- Holds a small servo motor in a robot's forearm and lets it slide to tighten a belt.
- Datum: motor axis at mid-travel; the belt runs toward +x.
- Motor: 25 mm square body, Ø20 pilot 2 mm high, four M3 threads on Ø28 at 45°.
- Forearm seat: flat, 2.5 mm below the cover's rim, with a 30 × 27 mm window (x × y) for the motor. M3 threads at x 6, y ±20. The seat is the floor of a recess, whose wall stands at least 1.5 mm outside the plate's outline at mid-travel, with its ends at x −16.5 and 17.5.
- Slide needed: ±1.5 mm along x.
- Belt pull: 30 N, 10 mm above the seat.
- Earth: the plate joins the motor's case to the forearm, by screws in bare threads of both.
- A cover closes round the plate. Its inside is 13 mm wide at x −23 and widens to 72 mm at x −6.
- Indoors, dry; 1,000 a year.

This is a flat part with holes, so it is laser cut from 2 mm DC01, tumbled and zinc plated. The zinc stays unpainted, because the motor's earth runs through the plate and its screws.

The motor's pilot sits in a 20.6 mm hole and four screws hold its face. Two slots, 3.4 mm wide with 3 mm between end centres, give the ±1.5 mm of slide over the forearm's threads. They lie at y ±20, outside the 27 mm window, so the screws clamp the plate on solid metal.

The outline is 52 mm wide at the slots and tapers to 26 mm at the back, where the cover narrows. It stays clear of the cover and the recess at both ends of the slide. With its end edges at x −15 and x 16 it would just touch the recess's wall at ±1.5 mm, and any error in plate or recess could shorten the slide. So they lie at x −14.7 and x 15.7, which leaves 0.3 mm there.

The pull of 30 N, 10 mm above the seat, bends the sheet with 300 N mm. Across the slots about 28 mm of width is left, so the stress is 300 / (28 × 2² / 6) = 16 MPa. The thin sheet also stays below the cover's rim.

CAD program (CadQuery, mm):

```python
"""Wrist motor plate."""

import cadquery as cq

CLEAR = {3: 3.4, 4: 4.5, 5: 5.5, 6: 6.6, 8: 9}
SERVO_15 = {"pilot": 20, "pcd": 28, "screw": 3}
SHEET_T = 2
SLOT_TRAVEL = 3
SMALL_PLATE, SMALL_PLATE_SLOTS = [(-14.7, 13), (-4, 26), (15.7, 26)], [(6, -20), (6, 20)]  # at full slide the ends stay 0.3 off the recess's wall, at x -16.5 and 17.5


def both_sides(half):
    """The corners of an outline that is symmetric about X."""
    return [(x, -y) for x, y in half] + half[::-1]


def slotted_blank(corners, servo, slots, thickness):
    """The slots let the motor slide to tighten its belt."""
    clear = CLEAR[servo["screw"]]
    return (
        cq.Workplane("XY")
        .polyline(both_sides(corners))
        .close()
        .extrude(thickness)
        .edges("|Z")
        .fillet(3)
        .faces(">Z")
        .workplane(origin=(0, 0, 0))
        .hole(servo["pilot"] + 2 * 0.3)
        .faces(">Z")
        .workplane(origin=(0, 0, 0))
        .polarArray(servo["pcd"] / 2, 45, 360, 4)
        .hole(clear)
        .faces(">Z")
        .workplane(origin=(0, 0, 0))
        .pushPoints(slots)
        .slot2D(SLOT_TRAVEL + clear, clear)
        .cutThruAll()
    )


result = slotted_blank(SMALL_PLATE, SERVO_15, SMALL_PLATE_SLOTS, SHEET_T)
```
